A 12-place carrier rack has decks of 1.5 mm 304 sheet, 2,020 mm long, held at their ends. Design one support that fits under either row of carrier pins.

Take x from mid-deck, y rearward from the pin row, z from the deck's top.

- Pins: M6 shanks with 14.2 mm nut flanges, at x ±250 and ±750 in the front row, and 115 mm either side of those in the rear row.
- Air holes on both rows: 8 mm, at x ±10, ±490, ±510, ±970, ±990.
- Reader housings: from y -23 forward.
- Deck ends: 2,017 mm apart inside, with 3 mm bend radius.
- A cover at z -40 needs M4 threads at y 36, x 0, ±500, ±945. A 4.8 mm cable at z -20 is tied at the same x.

The shelf's 490 N acts 120 mm behind the front row, and the rows are 200 mm apart, so the rear row takes 294 N. Sag: 4 mm at most. Yearly need: 360.

A 1.5 mm deck can't span 2 m by itself, so the support has to add depth. I punch and fold a Z from 1.5 mm 304 sheet, 38.5 mm high, which fills the space from the deck's underside to the cover. Its upper flange is spot welded to the deck, so that a 200 mm strip of deck works with it. Together their second moment is about 66,000 mm⁴, so sag = 5 × 294 × 2,020³/(384 × 193,000 × 66,000) ≈ 2.5 mm. The Z alone has about 35,000 mm⁴ and would sag 4.7 mm, so the welds can't be left out.

- The upper flange lies under the pins and ends at y -15, 8 mm short of the reader housings.
- The web stands at y 20, clear of the nuts and a socket.
- The lower flange reaches y 45 and has five 5.4 mm holes for clinch nuts, as the sheet is too thin for an M4 thread.
- Twenty-two 8 mm holes serve the pins of both rows and the air, so one piece fits either row.
- Five bridges pressed 3.5 mm out of the web take the cable ties.
- At 2,011 mm long, it stops where the deck's end bends begin.

CAD program (FreeCAD, mm):

```python
"""Long stiffener."""

import FreeCAD as App
import Part
from FreeCAD import Vector

SPAN = {"Long": 2020, "Short": 1110}  # between the posts
SLOTS = {"Long": 4, "Short": 2}
PITCH = {"Long": 500, "Short": 520}
DEPTH = 560
SHEET, BEND_R = 1.5, 3
MID, CORNER = SHEET / 2, SHEET + BEND_R
EDGE = 40
LIP = 25
LIP_BACK = 50
VENT_D = 8
VENT_PITCH = 20
CABLE_Z = -EDGE / 2
RIB_TOP, RIB_WEB = 15, 20  # Z stiffener: edge and web from its row of pins
BRIDGE = (22, 5, 3.5)  # for cable ties
CLINCH_HOLE = 5.4  # for M4 clinch nuts
PIN_X, DOOR_PIN_Y, REAR_PIN_Y = 115, 80, -120
PINS = [(-PIN_X, DOOR_PIN_Y), (PIN_X, DOOR_PIN_Y), (0, REAR_PIN_Y)]
COVER_Y = (15 - DEPTH / 2, REAR_PIN_Y + RIB_WEB + 16)  # rows of cover screws


def row(count, pitch):
    return [(k - (count - 1) / 2) * pitch for k in range(count)]


def slots(size):
    return row(SLOTS[size], PITCH[size])


def borders(size):
    return row(SLOTS[size] - 1, PITCH[size])


def stations(size):
    """Where the cover screws stand along a deck."""
    return sorted(borders(size) + row(2, SPAN[size] - 2 * LIP_BACK - 30))


def columns(size):
    return row(SPAN[size] // VENT_PITCH - 1, VENT_PITCH)


def full_columns(size):
    return sorted(columns(size)[:2] + columns(size)[-2:] + [b + x for b in borders(size) for x in row(2, VENT_PITCH)])


def prism(points, direction):
    """Closed polygon extruded along a vector."""
    return Part.Face(Part.makePolygon(points + points[:1])).extrude(direction)


size = "Long"

# Z section with sharp corners, then its bends
span = SPAN[size] - 2 * CORNER
front, back = RIB_WEB - MID, RIB_WEB + MID
section = [
    (-RIB_TOP, -2 * SHEET),
    (-RIB_TOP, -SHEET),
    (back, -SHEET),
    (back, SHEET - EDGE),
    (RIB_WEB + LIP, SHEET - EDGE),
    (RIB_WEB + LIP, -EDGE),
    (front, -EDGE),
    (front, -2 * SHEET),
]
rib = prism([Vector(-span / 2, y, z) for y, z in section], Vector(span, 0, 0))
for y, z, radius in (
    (back, -SHEET, CORNER),
    (front, -2 * SHEET, BEND_R),
    (back, SHEET - EDGE, BEND_R),
    (front, -EDGE, CORNER),
):
    bend = [e for e in rib.Edges if e.CenterOfMass.distanceToPoint(Vector(0, y, z)) < 0.01]
    rib = rib.makeFillet(radius, bend)

holes = [
    Part.makeCylinder(VENT_D / 2, EDGE / 2, Vector(x, 0, -EDGE / 2))
    for x in [s + x for s in slots(size) for x, _ in PINS] + full_columns(size)
]
holes += [
    Part.makeCylinder(CLINCH_HOLE / 2, CORNER, Vector(s, COVER_Y[1] - REAR_PIN_Y, SHEET - EDGE - CORNER))
    for s in stations(size)
]
rib = rib.cut(holes)

length, width, rise = BRIDGE


def bridges(y):
    """Trapezoids with 45 degree flanks, rising from y towards -y."""
    z = CABLE_Z - width / 2
    return [
        prism(
            [
                Vector(x - length / 2, y, z),
                Vector(x + length / 2, y, z),
                Vector(x + length / 2 - rise, y - rise, z),
                Vector(x - length / 2 + rise, y - rise, z),
            ],
            Vector(0, 0, width),
        )
        for x in stations(size)
    ]


rib = rib.fuse(bridges(front)).removeSplitter()
rib = rib.cut(bridges(back)).removeSplitter()

result = rib
Part.show(result)
```
